Each detachable outer wing of a drone needs a main beam, 24 a year in all. Measure from the wing's inner end, at the beam's mid-height. The wing is 3,323 mm long, and between its skins, at the beam's front face, there is about 115 mm of height at the root and 66 mm at the tip.

A 25 mm thick joining bar lies against the beam's front face and is held by six M10 bolts at 40, 80, 120, 285, 325 and 365 mm, with 16 mm heads behind. A filler strip 10 mm wide is bonded on top and one underneath, starting 25 mm behind the front face, and joins the beam to the skins. Full flight load brings 5.2 kN m at the root and 4.0 kN m at the last bolt.

The wing thins towards its tip, so the beam has to taper. A folded channel does that from one flat blank: I cut it by water jet from 3 mm 7075-T6, as a laser leaves fine cracks in the edges of this alloy, and fold it along its length. It goes from 90 mm high with 60 mm flanges to 56 mm with 40 mm flanges.

This alloy cracks in a tight fold. An inside radius of 21 mm, seven thicknesses, keeps the stretch on the outside to 1.5 / 22.5 = 6.7%. Each lot of sheet should still get a trial fold.

The radius leaves the flanges flat from 24 mm behind the front face, so the filler strips sit on flat metal, with 5 mm behind them even at the tip. At the last bolt the web is flat over 38 mm, enough for the 16 mm heads.

Beyond that bolt the channel alone sees 4.0 million / 14,200 = 280 MPa. At 1.5 times the load that is 420, under the yield of about 470.

The part in build123d (millimetres):

```python
"""Panel spar."""

from build123d import *

BAY = 1660
RIB = 3
PANEL = 2 * BAY + RIB
SPAR_LENGTH = 2 * BAY - 0.1
SPAR_ROOT = (90, 60)
SPAR_TIP = (56, 40)
SPAR_SHEET = 3
SPAR_BEND = 21
TONGUE_BOLTS = (40, 80, 120, 285, 325, 365)
ACROSS = Plane.YZ.location


def panel(x0, x1, y0, y1, r=0, mode=Mode.ADD):
    with Locations(((x0 + x1) / 2, (y0 + y1) / 2)):
        RectangleRounded(x1 - x0, y1 - y0, r, mode=mode) if r else Rectangle(x1 - x0, y1 - y0, mode=mode)


def boss(d, z0, z1, *places, mode=Mode.ADD):
    """A cylinder from z0 to z1 along the z of each place."""
    with Locations(*[(p if isinstance(p, Location) else Pos(*p)) * Pos(0, 0, (z0 + z1) / 2) for p in places or [Pos()]]):
        Cylinder(d / 2, abs(z1 - z0), mode=mode)


def bore(d, z0, z1, *places):
    boss(d, z0, z1, *places, mode=Mode.SUBTRACT)


def spar_size(z):
    return [root + (tip - root) * z / PANEL for root, tip in zip(SPAR_ROOT, SPAR_TIP)]


def spar_outline(z, inset=0):
    height, flange = spar_size(z)
    with BuildSketch() as outline:
        panel(inset, flange + abs(inset), inset - height / 2, height / 2 - inset)
        fillet(outline.vertices().group_by(Axis.X)[0], SPAR_BEND + SPAR_SHEET - inset)
    return outline.sketch


with BuildPart() as spar:
    for z in (0, SPAR_LENGTH):
        with BuildSketch(Plane.XY.offset(z)):
            add(spar_outline(z))
            add(spar_outline(z, SPAR_SHEET), mode=Mode.SUBTRACT)
    loft(ruled=True)
    bore(10.2, -1, SPAR_SHEET + 1, *[Pos(0, 0, z) * ACROSS for z in TONGUE_BOLTS])

result = spar.part
```
